The central housing of a small servo holds the drive below and the gears above. From the middle of the servo's base (x along, z up, mm), it fills z = 2.8 to 23.2 between two covers, within 39.6 × 19.5 (upper cover 37.5 × 17.3 inside), with 2 mm screws through ±17.5, ±7.5 and a lead notch 6.4 × 3.8 at the −x end; up against z = 22.2 come a 17 × 18 motor at x = 9.6 (5 mm boss, 2 mm locating hole at +4.2, +4.2, pinion up to z = 25.6) and an 11 × 11 × 6 potentiometer at x = −10.2 (3 mm shaft, 1.4 mm peg at −3.8, −3.8). Above, it carries a 5 mm bearing bore at x = −10.2, z = 25.5 (132 N), and 1.5 mm pins from z = 22.5 at x = 0.6 (38 N) and z = 27.1 at x = 9.6 (its gear rests at z = 29, hollow below to 3.9 radius), clearing a 15.7 mm gear at x = 0.6, z = 23.7; 100,000 a year.

Everything here hangs on axes that must stay put, so one moulding carries them all. Glass-filled PBT is stiff and barely swells with moisture, which suits press fits.

A 1.4 mm deck divides the housing. The bearing sits on a hollow post, so the potentiometer's shaft passes through unloaded. The post stands on a pad and cross rib 0.4 mm high; I estimate 79 MPa in the notch at its foot against 135, to be tested.

The outer pin is directly above the motor's pinion, so a hood spans the pinion, open toward the first gear, and holds the pin in a seat 1.9 mm deep. The middle pin gets only 1.1 mm in the deck. A shallow well clears the gear.

Below, a curved cradle tied to both side walls takes the motor, and a 1.94 mm peg fixes its angle. Two hooks snap under the potentiometer; windows in the deck let the mould form their barbs. The long screw holes are cored from both ends. Raised rims on the deck guide the upper cover on.

CAD program (build123d, mm):

```python
"""Middle case."""

from functools import cache
from math import radians, tan
from build123d import *

LENGTH, WIDTH, CORNER_R = 39.55, 19.5, 1.0
DRAFT = 0.5
FIT = 0.1  # play a side around the motor and the potentiometer
LEAD_IN = 0.3
BLEND = 0.3  # inside corners of the mouldings
PIN_PRESS = 0.01
SLIP = 0.02
CRUSH, CRUSH_RIB_R = 0.06, 0.25  # ribs take the play out of the potentiometer's body, and bear only its wiper's drag
Z_LOW_SEAM = 2.8
Z_SEAM = 23.2
WALL = 1.0
SCREW_X, SCREW_Y, POST_R = 17.5, 7.5, 2.0
SCREW_CLEAR_D = 2.2
LIP_H = 0.6
GEAR_ROOM = (37.5, 17.3, 1.85)  # length, width and the posts' radius
RIM_X, RIM_T, RIM_H, RIM_PLAY = 12.5, 0.9, 2.8, 0.03  # the deck's rims enter the top case before pins and journal do
CENTRES = [9.0, 9.0, 9.0, 10.8]  # centre distances of the four gear pairs, from the motor to the output
X_OUT = -10.2
X_MID = X_OUT + CENTRES[3]
X_MOTOR = X_MID + CENTRES[0]
PIN_D = 1.5
PIN_LEAD_IN = 0.1
MOTOR_D = 17.0
MOTOR_L = 18.0
MOTOR_BOSS_D = 5.0
MOTOR_KEY_AT, MOTOR_KEY_D = (4.2, 4.2), 2.0  # the locating hole in its face, wider than the two screw holes
POT_W = 11.0
POT_H = 6.0
POT_SHAFT_D = 3.0
POT_SHAFT_L = 11.0
POT_KEY_AT, POT_KEY_D = (-3.8, -3.8), 1.4  # the locating peg on its face
KEY_H, KEY_PLAY = 0.9, 0.06
LOWER_BEARING = (5.0, 9.0, 3.0)
SHOULDER = 0.3
BOARD_T = 0.8
Z_BOARD = Z_LOW_SEAM + LIP_H
Z_MOTOR = Z_BOARD + BOARD_T
Z_UNDER_DECK = Z_MOTOR + MOTOR_L
Z_DECK = 23.6
Z_WELL = 23.4
Z_PAD = Z_DECK
Z_MID_PIN = 22.5
PAD_R = 1.8
Z_HOOD_UNDER, Z_HOOD, Z_OUTER_PIN, Z_HOOD_BOSS, HOOD_R, HOOD_BACK = 25.9, 27.0, 27.1, 29.0, 3.6, 0.7
Z_LOWER_BEARING = 25.5
END_ROOM = 0.2  # over the post, so that the case screws don't clamp it
DECK_RIB, DECK_PAD_R, CRADLE_H, CRADLE_END, POCKET_H, POCKET_RIB_Y = 0.4, 4.2, 9.0, 2.8, 3.0, 3.8
HOOK_X, HOOK_W, HOOK_T, HOOK_PLAY, HOOK_DRAFT, BARB, BARB_L = 2.6, 3.0, 0.8, 0.05, 1.0, 0.35, 1.3  # 1.15% of strain as the potentiometer passes
Z_BARB = Z_UNDER_DECK - POT_H - HOOK_PLAY
CABLE_NOTCH = (6.4, 3.8)
BASE = (Align.CENTER, Align.CENTER, Align.MIN)
HANG = (Align.CENTER, Align.CENTER, Align.MAX)
CORNERS = [(sx * SCREW_X, sy * SCREW_Y) for sx in (-1, 1) for sy in (-1, 1)]
CASE_ROOM = (LENGTH - 2 * WALL, WIDTH - 2 * WALL, POST_R)


def level(z):
    return Plane.XY.offset(z)


def downward(z):
    return Plane((0, 0, z), x_dir=(1, 0, 0), z_dir=(0, 0, -1))


def room(z, size, inset=0.0):
    """The inside of a case part: a rectangle less the four screw posts."""
    x, y = size[0] / 2 - inset, size[1] / 2 - inset
    post, blend = size[2] + inset, max(2 * BLEND - inset, BLEND)
    px, py = SCREW_X - post, SCREW_Y - post
    corner = [((x, py - blend), (x - blend, py), -blend), ((SCREW_X, py), (px, SCREW_Y), post), ((px, y - blend), (px - blend, y), -blend)]
    arcs = []
    for sx, sy in ((1, 1), (-1, 1), (-1, -1), (1, -1)):
        turn = sx * sy
        arcs += [(*[(sx * u, sy * v) for u, v in (a, b)][::turn], radius) for a, b, radius in corner[::turn]]
    with BuildSketch(level(z)) as sketch:
        with BuildLine():
            for k, (start, end, radius) in enumerate(arcs):
                Line(arcs[k - 1][1], start)
                RadiusArc(start, end, radius)
        make_face()
    return sketch.sketch


def bore(x, y, z, diameter, depth, way, lead_in=LEAD_IN, draft=0.0):
    """Cutter for a hole with a lead-in at its mouth z; way is 1 if it runs up, -1 if down."""
    r = diameter / 2
    with BuildPart() as cutter:
        with BuildSketch(Plane((x, y, z), x_dir=(1, 0, 0), z_dir=(0, -way, 0))):
            Polygon((0, 0), (r + lead_in, 0), (r, lead_in), (r - spread(depth, draft), depth), (0, depth), align=None)
        revolve(axis=Axis((x, y, z), (0, 0, 1)))
    return cutter.part


def peg(x, y, z, diameter, height, way, lead_in=0.15):
    """A round stub with a lead-in at its tip; z and way as for bore."""
    r = diameter / 2
    with BuildPart() as stub:
        with BuildSketch(Plane((x, y, z), x_dir=(1, 0, 0), z_dir=(0, -way, 0))):
            Polygon((0, 0), (r, 0), (r, height - lead_in), (r - lead_in, height), (0, height), align=None)
        revolve(axis=Axis((x, y, z), (0, 0, 1)))
    return stub.part


def edges_at(part, z):
    return [e for e in part.edges() if all(abs(e.position_at(t).Z - z) < 0.001 for t in (0, 0.5, 1))]


def spread(height, draft=DRAFT):
    return height * tan(radians(draft))


def middle_case_skin():
    with BuildPart() as skin:
        with BuildSketch(level(Z_LOW_SEAM)):
            RectangleRounded(LENGTH, WIDTH, CORNER_R)
        extrude(amount=Z_SEAM - Z_LOW_SEAM, taper=DRAFT)
    return skin.part


def hook_windows():
    """The two windows in the deck through which the mould reaches the barbs of the potentiometer's hooks."""
    lean = spread(Z_PAD - Z_BARB, HOOK_DRAFT)
    with BuildPart() as windows:
        with BuildSketch(downward(Z_PAD).shift_origin((X_OUT, 0, Z_PAD))):
            with PolarLocations(0, 2), Locations((-HOOK_X, -POT_W / 2 - HOOK_PLAY - lean)):
                Rectangle(HOOK_W + 2 * lean, WALL + 2 * lean, align=(Align.CENTER, Align.MIN))
        extrude(amount=Z_PAD - Z_BARB, taper=HOOK_DRAFT)
    return windows.part


def hook():
    """One of the potentiometer's hooks, before its window is cut; the output's axis is the origin."""
    inner, lean = POT_W / 2 - BARB, spread(Z_UNDER_DECK - Z_BARB, HOOK_DRAFT)
    outer, tip = POT_W / 2 + HOOK_PLAY + HOOK_T, Z_BARB - BARB_L
    with BuildPart() as arm:
        with BuildSketch(downward(Z_UNDER_DECK)):
            with Locations((-HOOK_X, lean - inner)):
                Rectangle(HOOK_W, outer - inner + 2 * lean, align=(Align.CENTER, Align.MAX))
        extrude(amount=Z_UNDER_DECK - tip, taper=HOOK_DRAFT)
        with BuildSketch(Plane.YZ):
            Polygon((inner, Z_BARB - LEAD_IN), (inner, tip), (POT_W / 2 + FIT, tip), align=None)
        extrude(amount=-POT_W, mode=Mode.SUBTRACT)
    return arm.part


@cache
def make_middle_case():
    height = Z_SEAM - Z_LOW_SEAM
    with BuildPart() as case:
        add(middle_case_skin())
        # The raised deck and the rims at its ends locate the top case
        extrude(room(Z_SEAM, GEAR_ROOM, RIM_PLAY), amount=RIM_H, taper=DRAFT)
        chamfer(case.faces().sort_by(Axis.Z)[-1].edges(), LEAD_IN)
        extrude(room(Z_DECK, GEAR_ROOM, RIM_PLAY + RIM_T), amount=RIM_H, mode=Mode.SUBTRACT)
        with Locations((0, 0, Z_DECK)):
            Box(2 * RIM_X, WIDTH, RIM_H, align=BASE, mode=Mode.SUBTRACT)
        extrude(room(Z_LOW_SEAM, CASE_ROOM), amount=Z_UNDER_DECK - Z_LOW_SEAM, taper=DRAFT, mode=Mode.SUBTRACT)
        fillet(edges_at(case, Z_UNDER_DECK), BLEND)
        # Motor cradle, tied to both side walls
        cradle_r = MOTOR_D / 2 + FIT
        with BuildSketch(downward(Z_UNDER_DECK)):
            with Locations((X_MOTOR, 0)):
                Circle(cradle_r + WALL + 0.1)
            with Locations((CRADLE_END, 0)):
                Rectangle(WALL + 0.1, WIDTH - WALL, align=(Align.MAX, Align.CENTER))
                Rectangle(LENGTH, LENGTH, align=(Align.MIN, Align.CENTER), mode=Mode.SUBTRACT)
            with Locations((X_MOTOR, 0)):
                Circle(cradle_r, mode=Mode.SUBTRACT)
        extrude(amount=CRADLE_H, taper=DRAFT)
        # The peg lets the motor in at one angle only, and takes its torque
        add(peg(X_MOTOR + MOTOR_KEY_AT[0], MOTOR_KEY_AT[1], Z_UNDER_DECK, MOTOR_KEY_D - KEY_PLAY, KEY_H, -1))
        # The potentiometer is keyed by its peg, gripped by four ribs in its pocket and held to the deck by a hook on each side
        pocket = POT_W + 2 * FIT
        with Locations((X_OUT, 0, Z_UNDER_DECK)):
            Box(pocket + 2 * WALL, pocket + 2 * WALL, POCKET_H, align=HANG)
            Box(pocket, pocket, POCKET_H, align=HANG, mode=Mode.SUBTRACT)
            with GridLocations(POT_W - CRUSH + 2 * CRUSH_RIB_R, 2 * POCKET_RIB_Y, 2, 2):
                Cylinder(CRUSH_RIB_R, POCKET_H - 2 * LEAD_IN, align=HANG)
            with PolarLocations(0, 2), Locations((-HOOK_X, pocket / 2 + WALL / 2)):
                Box(HOOK_W + 2 * WALL, WALL, POCKET_H, align=HANG, mode=Mode.SUBTRACT)
        with Locations((X_OUT, 0)), PolarLocations(0, 2):
            add(hook())
        add(hook_windows(), mode=Mode.SUBTRACT)
        add(bore(X_OUT + POT_KEY_AT[0], POT_KEY_AT[1], Z_UNDER_DECK, POT_KEY_D + KEY_PLAY, Z_DECK - Z_UNDER_DECK, 1, 0.15), mode=Mode.SUBTRACT)
        # Hollow post for the lower bearing, on a pad with two ribs
        inside, _, width = LOWER_BEARING
        with BuildSketch(Plane((X_OUT, 0, Z_DECK))):
            Circle(DECK_PAD_R)
            Rectangle(WALL, GEAR_ROOM[1] - 1.2)
        extrude(amount=DECK_RIB)
        with Locations((X_OUT, 0, Z_DECK)):
            Cylinder(inside / 2 + SHOULDER, Z_LOWER_BEARING - Z_DECK, align=BASE)
        with Locations((X_MID, 0, Z_WELL)):
            Cylinder(X_MID - X_OUT - inside / 2 - FIT, Z_LOWER_BEARING - Z_WELL, align=BASE, mode=Mode.SUBTRACT)  # shallow well for the first gear
        add(peg(X_OUT, 0, Z_LOWER_BEARING, inside - SLIP, width - END_ROOM, 1, LEAD_IN))
        add(bore(X_OUT, 0, Z_UNDER_DECK, POT_SHAFT_D + 0.2, POT_SHAFT_L, 1), mode=Mode.SUBTRACT)
        # Hood over the motor pinion, open toward gear 1; it carries the outer pin
        with BuildSketch(Plane((X_MOTOR, 0, Z_DECK))):
            Circle(HOOD_R)
            with Locations((-HOOD_BACK, 0)):
                Rectangle(2 * HOOD_R, 2 * HOOD_R, align=(Align.MAX, Align.CENTER), mode=Mode.SUBTRACT)
        extrude(amount=Z_HOOD - Z_DECK, taper=DRAFT)
        with Locations((X_MOTOR, 0, Z_HOOD_UNDER)):
            Cylinder(PAD_R, Z_HOOD_BOSS - Z_HOOD_UNDER, align=BASE)
        add(bore(X_MOTOR, 0, Z_UNDER_DECK, MOTOR_BOSS_D + SLIP, Z_HOOD_UNDER - Z_UNDER_DECK, 1, 0.15), mode=Mode.SUBTRACT)
        with Locations((X_MID, 0, Z_WELL)):
            Cylinder(PAD_R, Z_PAD - Z_WELL, align=BASE)
        for x, mouth, floor in ((X_MID, Z_PAD, Z_MID_PIN), (X_MOTOR, Z_HOOD_BOSS, Z_OUTER_PIN)):
            add(bore(x, 0, mouth, PIN_D - PIN_PRESS, mouth - floor, -1, PIN_LEAD_IN), mode=Mode.SUBTRACT)
        # Screw holes, cored from both ends, and the grommet's notch
        waist_r, mouth_r = SCREW_CLEAR_D / 2, SCREW_CLEAR_D / 2 + spread(height / 2)
        with Locations(*[(x, y, Z_LOW_SEAM + height / 2) for x, y in CORNERS]):
            Cone(waist_r, mouth_r, height / 2, align=BASE, mode=Mode.SUBTRACT)
            Cone(mouth_r, waist_r, height / 2, align=HANG, mode=Mode.SUBTRACT)
        with BuildSketch(Plane((-LENGTH / 2, 0, Z_LOW_SEAM))):
            Rectangle(4 * WALL, CABLE_NOTCH[0] + 2 * spread(CABLE_NOTCH[1]))
        extrude(amount=CABLE_NOTCH[1], taper=DRAFT, mode=Mode.SUBTRACT)
    return case.part


result = make_middle_case()
```
